- A compression spring pushes a floor scrubber's squeegee lever down from the chassis. One of these holds each end of it.
- Seats: a reamed 10 mm hole in a 6 mm stainless web below, and another in a painted 12 mm steel plate above. The edge of a cut-out in that plate runs 14 mm from the hole's centre. The faces are 48 mm apart with the squeegee down and 38 mm with it raised.
- Spring: 32 mm outside, 4 mm wire, ground ends.
- Load: about 230 N down, 460 N raised.
- The lever tilts by about 6° between the two.
- Wet, with grit.
- It must stay in its hole when the spring is out.
- 4,000 a year.

The seat has to centre the spring, keep its end off the painted plate and stay put by itself. Turned acetal does all three: it doesn't rust, and the spring can creep on it as the lever tilts without cutting the paint.

A 32 mm flange, 2 mm thick, lies under the spring's ground end. At 460 N the pressure is 460 / 352 mm² = 1.3 MPa, which acetal carries easily. On the upper plate the flange overhangs the cut-out by 2 mm. Bending there is 3 × 1.3 MPa × (2 / 2)² = 3.9 MPa, which is little for acetal too.

Above the flange a spigot enters the spring's 24 mm bore. It starts at 23 mm and narrows to 20 over 6 mm, so the coil finds its centre and has room to tilt. Two such seats take 16 mm of the 38 mm gap, so they never meet.

Below, a peg 5 mm long is 0.16 mm larger than its hole and tapers at the tip. It presses in by hand tool and ends within the 6 mm web. The spring then holds the flange down.

The part in OpenSCAD (millimetres):

```openscad
// Spring seat.

$fn = 96;

seat_peg = 10;
down_spring = 32;  // outside
seat_t = 2;
seat_grip = 0.08;  // a side, in a reamed hole; the spring holds the seat's flange down
seat_section = [
    [0, -5],
    [seat_peg / 2 - 0.5, -5],
    [seat_peg / 2 + seat_grip, -4.4],
    [seat_peg / 2 + seat_grip, 0],
    [down_spring / 2, 0],
    [down_spring / 2, seat_t],
    [11.5, seat_t],
    [10, seat_t + 6],
    [0, seat_t + 6]
];

rotate_extrude()
    polygon(seat_section);
```
